This lever closes a tailgate latch by hand, drawing a wire link rearward. Its pivot axis is the datum, with x rearward and z up when closed.

- It turns on a 6 mm pin between two cheeks 26.1 mm apart, with little side play and only small faces rubbing.
- The link's 5 mm wire ends enter from both sides and turn at x 34.5, z -5.5. A tube, 8 mm across and 18.5 mm long, joins them inside the lever.
- The link pulls forward with up to 1,290 N.
- A lock hole at x 51, z 2.3 faces a 12 mm eye and takes a 6 mm pin or a padlock's shackle.
- After 93 degrees of opening it must stop on a floor 21.7 mm below the pivot, which runs back from 11.5 mm ahead of it.
- A hand may push its end with 200 N.
- Grip: 90 mm long behind x 62, with 20 mm for gloved fingers above a face at z -24.
- Limits: x 200, z 26.
- Outdoor use; 40,000 a year.

The 200 N push sets the section. A flat strip, 24 mm wide and 2.28 mm thick, would reach about 1,030 MPa at the start of the grip. A channel of the same sheet, 18.3 mm deep, sees about 65 MPa. So it is a DC01 channel, open downward, from a progressive die and powder coated.

It ends at x 170.5. The grip's lower edge at z 1 leaves 25 mm for fingers over most of its length. Round the pivots the walls reach down to z -15, to surround the link's holes. These are 5.6 mm, which leaves play after coating.

The walls are 19.4 mm apart inside, so the joining tube fits. An 11 mm emboss round each pin hole stands 0.6 mm proud and keeps the rest of the wall off the cheeks.

The front edges are raked by 3 degrees, so that at 93 degrees they lie flat on the floor. The weak spot is the metal below the lock holes, 2.4 mm wide.

The model, in CadQuery:

```python
"""Handle."""

from math import cos, radians, sin, tan
import cadquery as cq

T = 2.28  # 13 gauge sheet, base and handle
PIVOT_Z, PIVOT_HOLE = 24, 6.4
HANDLE_W, HANDLE_R = 24, 6  # outside width, inside radius
HANDLE_X1, HANDLE_TOP = 170.5, 19.3
HANDLE_OPEN = 93  # degrees from closed at which the walls' front edges lie flat on the base's floor: the open stop
CHIN_Z, CHIN_SLOPE, CHIN_BLEND, CHIN_R = 6, 16.5, 8, 8  # these edges fall back below CHIN_Z
WALL_Z, WALL_R = -15, 10  # lower edge of the walls round the pivots
GRIP_X, GRIP_Z, GRIP_SLOPE, GRIP_BLEND, GRIP_R = 63, 1, 36, 35, 7
BOSS_D, BOSS_H = 11, 0.6  # embossed bearing faces keep the walls off the cheeks
CRANK, CRANK_HOLE = (34.5, -5.5), 5.6  # the bail's pivot: the handle closes 9 degrees past dead centre, the bail's line 2.7
LOCK, LOCK_HOLE = (51, 2.3), 11.5  # in line with the base's eye when closed
CARRIER_W, CARRIER_STEP = 7, 0.3  # a step at each end, where it is cut from the strip


def channel(width, radius, length, depth=60):
    """A U along X that stands on the origin and opens upward."""
    outer, inner = (
        cq.Workplane("XY", origin=(0, 0, inset))
        .box(length, width - 2 * inset, depth, centered=(True, True, False))
        .edges("|X and <Z")
        .fillet(radius + T - inset)
        for inset in (0, T)
    )
    return outer.cut(inner)


def nose_at(z):
    """The point at height z on the handle's front edge, which is raked to meet the floor at the open stop."""
    return (T - PIVOT_Z - z * cos(radians(HANDLE_OPEN))) / sin(radians(HANDLE_OPEN)), z


HANDLE_X0 = nose_at(HANDLE_TOP)[0]


def wall_profile():
    """The handle from the side, with its holes."""
    brow, neck, tail = nose_at(CHIN_Z), (GRIP_X, GRIP_Z), (HANDLE_X1, GRIP_Z)
    chin = (brow[0] + (CHIN_Z - WALL_Z) * tan(radians(CHIN_SLOPE)), WALL_Z)
    belly = (GRIP_X - (GRIP_Z - WALL_Z) / tan(radians(GRIP_SLOPE)), WALL_Z)
    profile = (
        cq.Workplane("XZ")
        .polyline([(HANDLE_X0, HANDLE_TOP), brow, chin, belly, neck, tail, (HANDLE_X1, HANDLE_TOP)])
        .close()
    )
    for centre, d in (((0, 0), PIVOT_HOLE), (CRANK, CRANK_HOLE), (LOCK, LOCK_HOLE)):
        profile = profile.moveTo(*centre).circle(d / 2)
    wall = profile.extrude(HANDLE_W, both=True)
    for (x, z), radius in ((brow, CHIN_BLEND), (chin, CHIN_R), (belly, WALL_R), (neck, GRIP_BLEND), (tail, GRIP_R)):
        wall = wall.edges("|Y").edges(cq.selectors.NearestToPointSelector((x, 0, z))).fillet(radius)
    return wall


def bosses(depth):
    """A cone on each wall, pointing outward from the given depth below its outer face."""
    left, right = (
        cq.Workplane(
            obj=cq.Solid.makeCone(
                BOSS_D / 2 + BOSS_H,
                BOSS_D / 2,
                BOSS_H,
                pnt=cq.Vector(0, side * (HANDLE_W / 2 - depth), 0),
                dir=cq.Vector(0, side, 0),
            )
        )
        for side in (1, -1)
    )
    return left, right


handle = (
    channel(HANDLE_W, HANDLE_R, 2 * HANDLE_X1)
    .rotate((0, 0, 0), (1, 0, 0), 180)
    .translate((0, 0, HANDLE_TOP))
    .intersect(wall_profile())
)
for boss in bosses(0):
    handle = handle.union(boss)
for dimple in bosses(T):
    handle = handle.cut(dimple)
handle = handle.cut(cq.Workplane("XZ").circle(PIVOT_HOLE / 2).extrude(HANDLE_W, both=True))
for x in (HANDLE_X0, HANDLE_X1):
    handle = handle.cut(cq.Workplane("XY", origin=(x, 0, HANDLE_TOP)).box(2 * CARRIER_STEP, CARRIER_W, 3 * T))

result = handle
```
